Each cylinder of an air-cooled two-stroke bolts to a round, machined pad of 63.5 mm radius on the crankcase, and the joint must hold crankcase gas of about 0.5 bar, with petrol and oil in it. From the pad's centre, x pointing to the exhaust: the pad's opening is a square of 85 mm with 14 mm corners, widened on both sides by transfer channels with corners at (-10, 46), (-42, 46), (-42, 15) and (-23, 15), rounded by 3, 12, 4 and 3 mm, and mirrored in y. Four M8 studs stand on the axes at 55 mm, two 6 mm dowels at (50, ±24). The seal's thickness adds to the cylinder's height; 0.5 mm is allowed for. We need 4,800 a year, plus spares for rebuilds.

Both faces are machined and flat, so a thin sheet seal is enough. Gasket card 0.5 mm thick fills the height allowed, takes up tool marks, and is cheap to replace whenever a cylinder comes off. The laser cuts it straight from the drawing, so spares need no cutting die.

The opening copies the pad's exactly. Card standing into the transfer channels would disturb the flow and could tear off into the engine.

The outside is 126 mm across, 0.5 mm inside the pad's rim. The narrowest places are then the 3.5 mm outside the stud holes, which needn't seal as long as the studs' threads do, and about 4 mm between dowel holes and opening. At the corners of the transfer channels nearly 6 mm remains to hold the gas.

The card can't stop gas that comes up the studs. Three of the engine's 16 stud holes break into the crankcase: they are 18 mm deep, and the wall there is only 10 to 15 mm thick. All studs must therefore go in with petrol-proof thread sealant.

Stud holes are 9 mm and dowel holes 6.6 mm, so the card drops on without force. As both dowels are on the exhaust side, it can't be fitted the wrong way round.

The part in CadQuery (millimetres):

```python
"""Base gasket."""

import cadquery as cq

SIDES = (1, -1)
CLEAR = {3: 3.4, 4: 4.5, 5: 5.5, 6: 6.6, 8: 9, 10: 11}
PAD_R = 64
PAD_OPENING = (85, 14)
STUD_CIRCLE = 55
GASKET = 0.5
PAD_DOWEL_AT = (50, 24)
TRANSFER = [(-10, 46), (-42, 46), (-42, 15), (-23, 15)]
TRANSFER_RADII = [3, 12, 4, 3]

PAD_DOWEL_POINTS = [(PAD_DOWEL_AT[0], s * PAD_DOWEL_AT[1]) for s in SIDES]


def pad_opening():
    """The way through a cylinder pad and its gasket, for the piston's skirt and the two transfer channels."""
    transfer = cq.Workplane("XY").polyline(TRANSFER).close().extrude(GASKET)
    for (x, y), r in zip(TRANSFER, TRANSFER_RADII):
        corner = cq.selectors.NearestToPointSelector((x, y, GASKET / 2))
        transfer = transfer.edges(corner).fillet(r)
    return (
        cq.Workplane("XY")
        .rect(PAD_OPENING[0], PAD_OPENING[0])
        .extrude(GASKET)
        .edges("|Z")
        .fillet(PAD_OPENING[1])
        .union(transfer)
        .union(transfer.mirror("XZ"))
    )


gasket = (
    cq.Workplane("XY")
    .circle(PAD_R - 1)
    .polarArray(STUD_CIRCLE, 0, 360, 4)
    .circle(CLEAR[8] / 2)
    .pushPoints(PAD_DOWEL_POINTS)
    .circle(CLEAR[6] / 2)
    .extrude(GASKET)
    .cut(pad_opening())
)

result = gasket
```
